A floor-standing machine cabinet rests on one of these parts along each side. It joins the frame to the levelling feet and the casters.

Datum: centre of the part; x outward, y to the rear.
- Sheet skins enclose it: a field 117 x 797 mm. The inner front corner has an inside radius of 23.5 mm, the others 1.5 mm.
- Two frame posts, 40 x 40 mm, stand on top at (38.5, ±378.5).
- Levelling feet with M16 studs pass through at (0, ±346). Each is held by an M16 nut welded on top and a loose one below.
- Casters hang below, centred at (0, ±228). Their wheels swivel 25 mm off that centre. Their 3 mm plates have holes for M6 on 42 x 54 mm (x, y).
- The loaded machine weighs 245 kg. On an uneven floor two feet carry it all, or two casters when it is moved: 1,200 N each.
- Left and right sides are mirror images.
- Indoors; 400 a year.

Neither feet nor casters stand under the posts, so this part works in bending. That asks for a thick plate: 8 mm S235. A caster is the worst case: its centre is 150 mm from one post, and its wheel can swivel 25 mm further in, to 175 mm from that post and 582 mm from the other. 1,200 x 175 x 582 / 757 on a section of 105 x 8 mm, with two holes taken off, gives about 144 MPa, even without help from the skins. S235 yields at 235 MPa.

The thickness also serves the casters. Eight M6 threads are tapped straight into the plate, and a 10 mm screw through the 3 mm caster plate finds 7 mm of thread. No loose nuts are needed inside the cabinet.

The outline is laser-cut to fill the skins, with one 23.5 mm corner and three of 2 mm, so the skins are located as they are welded. The foot holes are 17 mm. All holes lie symmetrically about both centre lines, so the same plate, turned over, serves the other side. Powder coat follows after welding.

The part in OpenSCAD (millimetres):

```openscad
// Foot plate.

$fn = 96;

WIDTH = 800;
DEPTH = 800;
HALF = WIDTH / 2;
MID_Y = DEPTH / 2;
SHEET = 1.5;
INNER = HALF - SHEET;
FLAT = 8;  // thickness of the plate
LEG_WIDTH = 120;
CORNER_R = 25;
FOOT_Y = 54;
CASTER_Y = FOOT_Y + 118;  // the wheel swivels 4 clear of a raised foot
CASTER_HOLES = [for (x = pm(21), y = pm(27)) [x, y]];
eps = 0.01;

// The two values that lie half to each side of zero.
function pm(half) = [-half, half];

// A convex outline through corners [a, b, radius].
module outline(points) {
    middle = [for (i = [0, 1]) (min([for (p = points) p[i]]) + max([for (p = points) p[i]])) / 2];
    hull()
        for (p = points)
            translate([
                p[0] - sign(p[0] - middle[0]) * p[2],
                p[1] - sign(p[1] - middle[1]) * p[2]
            ])
                circle(r = p[2]);
}

module drill(places, d) {
    for (p = places)
        translate([p[0], p[1], -FLAT / 2 - eps])
            cylinder(d = d, h = FLAT + 2 * eps);
}

FOOT_PLATE_HOLES = [for (v = pm(MID_Y - CASTER_Y), p = CASTER_HOLES) [p[0], p[1] + v]];

module foot_plate() {
    half = LEG_WIDTH / 2 - SHEET;
    difference() {
        translate([0, 0, -FLAT / 2])
            linear_extrude(height = FLAT)
                outline([
                    [-half, -INNER, CORNER_R - SHEET],
                    [half, -INNER, 2],
                    [half, INNER, 2],
                    [-half, INNER, 2]
                ]);
        drill([for (y = pm(MID_Y - FOOT_Y)) [0, y]], 17);
        drill(FOOT_PLATE_HOLES, 6);
    }
}

foot_plate();
```
